With a gloved hand on this wheel, a fitter opens the brake of a lever hoist and runs the slack chain through; it carries none of the load. It is screwed to the 76 mm front face of a change gear by three M6 screws on a 27 mm radius, and from that face a 38 mm cam reaches 4 mm forward and the shaft's end, with castle nut and split pin, 20 mm. The lever's face lies 1.5 mm behind, its bolt heads stand up to 5.8 mm forward from a radius of 59.5 mm outward, a selector knob begins at 60.5 mm, and the hoist may be 196 mm deep, of which 180.4 mm lies behind the seat, so 15.6 mm is left in front. It gets knocks, dust and splashes, and 6,000 are made a year.

A glove needs something to push against, so the rim has eight rounded lobes, about 5 mm deep. It measures 111 mm across, nearly all that the selector knob allows, with almost 5 mm to spare. The rim starts 10 mm forward of the seat, so it turns 4 mm clear of the bolt heads.

The middle is an open cup. Its 4 mm floor takes the three screws, and a 40.5 mm hole lets it pass over the cam. The wheel is 20.5 mm high, which puts its front edge 0.5 mm beyond the shaft's end. Nut, split pin and screw heads all lie inside, where a sleeve can't catch on them. But the hoist's depth leaves only 15.6 mm, so the wheel stands 4.9 mm too far forward, and the shaft's end 4.4 mm. A lower wheel would only bare the nut and pin, so the designer of the gear case, at the hoist's back, is asked to make it 5 mm shallower. That leaves 175.4 mm behind the seat, and with the wheel's 20.5 mm the hoist is 195.9 mm deep. Shaft, lever and knob keep their places round the wheel, which is drawn for the shallower case. The gears lose width by it, so their strength has to be worked out again before the wheel's die is cut; until the case is changed, the hoist is too deep.

A solid rim would be a thick lump round a thin cup. It is hollow from behind instead, with a skirt 2.1 to 2.3 mm thick, so the walls cool at a similar rate.

At 6,000 a year a die is worth having, and A380 fills thin walls well. The rim has 2 degrees of draft, and powder coat protects the metal outdoors.

The part in build123d (millimetres):

```python
"""Handwheel."""

import math
from build123d import *

DISC_D = 76
HANDWHEEL_R, VALLEY_R, LOBES, HANDWHEEL_H, CUP_R, FLOOR_T, SCREW_R = 55.5, 50.5, 8, 20.5, 43, 4, 27
RIM_Z, RIM_T = 10, 2.4


def polar(r, degrees):
    return r * math.cos(math.radians(degrees)), r * math.sin(math.radians(degrees))


def outline(corners):
    """A polygon of corners (x, y) or (x, y, radius)."""
    points, edges, ends = [Vector(c[:2]) for c in corners], [], []
    for corner, before, at, after in zip(corners, points[-1:] + points, points, points[1:] + points):
        a, b, radius = (before - at).normalized(), (after - at).normalized(), sum(corner[2:])
        cut = radius / math.tan(math.radians(a.get_angle(b) / 2))
        ends.append((at + a * cut, at + b * cut))
        if radius:
            edges.append(Edge.make_tangent_arc(at + a * cut, -a, at + b * cut))
    edges += [Edge.make_line(a[1], b[0]) for a, b in zip(ends, ends[1:] + ends) if (a[1] - b[0]).length > 1e-6]
    face = Face(Wire(edges))
    return face if face.normal_at().Z > 0 else -face


def turned(profile, bore=0):
    """A round piece from its outside, as (diameter, z) or (diameter, z, corner radius) in order."""
    with BuildPart() as p:
        with BuildSketch(Plane.XZ):
            add(outline([(bore / 2, profile[0][1]), *((d / 2, *rest) for d, *rest in profile), (bore / 2, profile[-1][1])]))
        revolve(axis=Axis.Z)
    return p.part


def level(part, z):
    """The edges that lie at height z."""
    return part.edges().filter_by(lambda e: abs(e.bounding_box().min.Z - z) + abs(e.bounding_box().max.Z - z) < 0.01)


SCREWS = [polar(SCREW_R, a) for a in (0, 120, 240)]


def lobed_rim(inset):
    with BuildPart() as p:
        with BuildSketch(Plane.XY.offset(RIM_Z)):
            add(outline([c for k in range(LOBES) for c in (
                (*polar(HANDWHEEL_R + 2.5 - inset, 360 * k / LOBES), 12 - inset), (*polar(VALLEY_R - 1 - inset, 360 * (k + 0.5) / LOBES), 45))]))
        extrude(amount=HANDWHEEL_H - RIM_Z - 1.5 * inset, taper=2)
        fillet(level(p, HANDWHEEL_H - 1.5 * inset), 2.5 - 0.8 * inset)
    return p.part


with BuildPart() as p:
    add(lobed_rim(0))
    add(lobed_rim(RIM_T), mode=Mode.SUBTRACT)
    add(turned([(DISC_D - 2, 0), (2 * CUP_R - 3, 3.5), (2 * CUP_R + 3, HANDWHEEL_H - 2)]))
    with BuildSketch(Plane.XZ):
        add(outline([(0, -1), (20.2, -1), (20.5, FLOOR_T), (CUP_R - 5, FLOOR_T, 3), (CUP_R, HANDWHEEL_H + 0.5), (0, HANDWHEEL_H + 0.5)]))
    revolve(axis=Axis.Z, mode=Mode.SUBTRACT)
    with Locations(SCREWS):
        Hole(3.3)

result = p.part
```
